Two alike beams run across a recliner's legrest, between a 2 mm steel back sheet and the floor of a plastic calf shell 30 mm in front of it; at 2,000 chairs that is 4,000 a year. Measured from the middle, M4 bolts pass from front to back at ±152 mm to clamp the shell to the sheet, 3 mm steel stays stand on the front face from 210 to 247 mm on each side, and the shell's walls leave 261 mm each way. The lifting lever puts up to 3 kN square to the shin on a beam at 60 mm to one side, and brackets at ±198 mm hold it.

The beam has to fill the 30 mm between sheet and shell floor exactly, or the bolts would pull the plastic floor down. A 30 mm square tube does this with no spacers. It is cut to 500 mm, so it carries the stays to their outer edge at 247 mm and stays clear of the shell's walls.

As a beam on the two brackets, it bends most under the lever: 3,000 × 258 × 138 / 396 = 270 N m. A 2 mm wall with 3 mm corners gives a section modulus of 1,860 mm³, hence 145 MPa, against 235 for S235. A better steel would gain nothing.

The only work after sawing is two 4.5 mm holes through both walls, 98 and 402 mm from one end. They lie well outside the point of greatest bending. The tube may go in either end first, but its holes must face front and back.

The model, in build123d:

```python
"""Leg cross tube. x starts at one end, so the beam's middle is at x = 250; z points to the front."""

"""Steel tube along x, section (y, z) across. holes: (diameter, x, "y" or "z"), through both walls."""

from build123d import *

SQUARE_TUBE = (30, 30)
TUBE_WALL = 2
TUBE_CORNER = 3
CLEAR = {3: 3.4, 4: 4.5, 5: 5.5, 6: 6.6}
LEG_TUBE_L = 500
LEG_SCREW_Y = 152
SIDES = (-1, 1)
section = SQUARE_TUBE
length = LEG_TUBE_L
holes = [(CLEAR[4], LEG_TUBE_L / 2 + s * LEG_SCREW_Y, "z") for s in SIDES]
mitre = 0

with BuildPart() as tube:
    with BuildSketch(Plane.YZ.offset(-50 * bool(mitre))):
        RectangleRounded(*section, TUBE_CORNER)
        RectangleRounded(section[0] - 2 * TUBE_WALL, section[1] - 2 * TUBE_WALL, TUBE_CORNER - TUBE_WALL, mode=Mode.SUBTRACT)
    extrude(amount=length + 100 * bool(mitre))
    if mitre:
        for x, keep in ((0, Keep.TOP), (length, Keep.BOTTOM)):
            split(bisect_by=Plane((x, 0, 0), z_dir=Vector(1, 0, 0).rotate(Axis.Y, mitre)), keep=keep)
    for d, x, axis in holes:
        with Locations(Location((x, 0, 0), (90 * (axis == "y"), 0, 0))):
            Cylinder(d / 2, 2 * max(section), mode=Mode.SUBTRACT)

result = tube.part
```
